- Brace between a drum clamp's hook and the upright backing plate that the hook is fixed to.
- Datum: the plate's front face and the hook's flat top.
- The hook is 35 mm wide. Its top is flat from 12 to 46.9 mm in front of the plate. Behind that its shank slopes up, from 12 mm out at the flat to 3 mm out at 28 mm height, with an 8 mm radius at its root; there it ends.
- The plate goes on up to 58 mm and narrows to 19.7 mm at 55 mm height and 15.9 mm at its top.
- The drum pulls the hook's lip forward with 4.5 kN, 33 mm below the flat. This presses the hook's upper end against the plate.
- Wet stores, with knocks from drum rims.
- 400 are needed each year.

The hook alone meets the plate only up to 28 mm above its flat. The gusset carries the joint on to 55 mm, and stops 3 mm below the plate's top to leave room for the weld.

Suppose it took the whole moment about the hook's flat: 4.5 kN × 33 mm = 149 Nm. At the middle of its contact, 41 mm up, that is 3.6 kN on 27 × 7.94 mm, or 17 MPa. The same moment bends the gusset where it stands on the hook. Even without its joint to the shank, that is 149 Nm on a section 28 mm long and 7.94 mm thick, or 144 MPa, against a yield of 235 MPa. Plain S235 plate 7.94 mm thick is strong enough, and its thickness leaves nearly 6 mm of the plate a side for welds at the gusset's top.

The lower edge follows the hook's shank and its 8 mm root, then runs along the flat to 46 mm, just before the flat ends. The front edge rises 6 mm, so the toe isn't a feather edge that burns away in welding, and then slants back to the top.

It is laser-cut, tumbled, and zinc plated with the clamp.

The part in CadQuery (millimetres):

```python
"""Hook gusset. The plate's front face is at x = -STOUT and the hook's flat top at y = HOOK_H; forward is -x."""

import cadquery as cq

STOUT = 7.94
GUSSET_H = 55
GUSSET_L = 54
HOOK_H = 23
HOOK_R = 8
SHANK_H = 51
SHANK = [(-STOUT, SHANK_H), (-STOUT - 3, SHANK_H), (-STOUT - 12, HOOK_H)]

top = HOOK_H + GUSSET_H

result = (
    cq.Workplane("XY")
    .polyline(SHANK + [(-GUSSET_L, HOOK_H), (-GUSSET_L, HOOK_H + 6), (-STOUT - 2, top), (-STOUT, top)])
    .close()
    .extrude(STOUT)
    .edges(cq.selectors.NearestToPointSelector((-STOUT - 12, HOOK_H, STOUT / 2)))
    .fillet(HOOK_R)
)
```
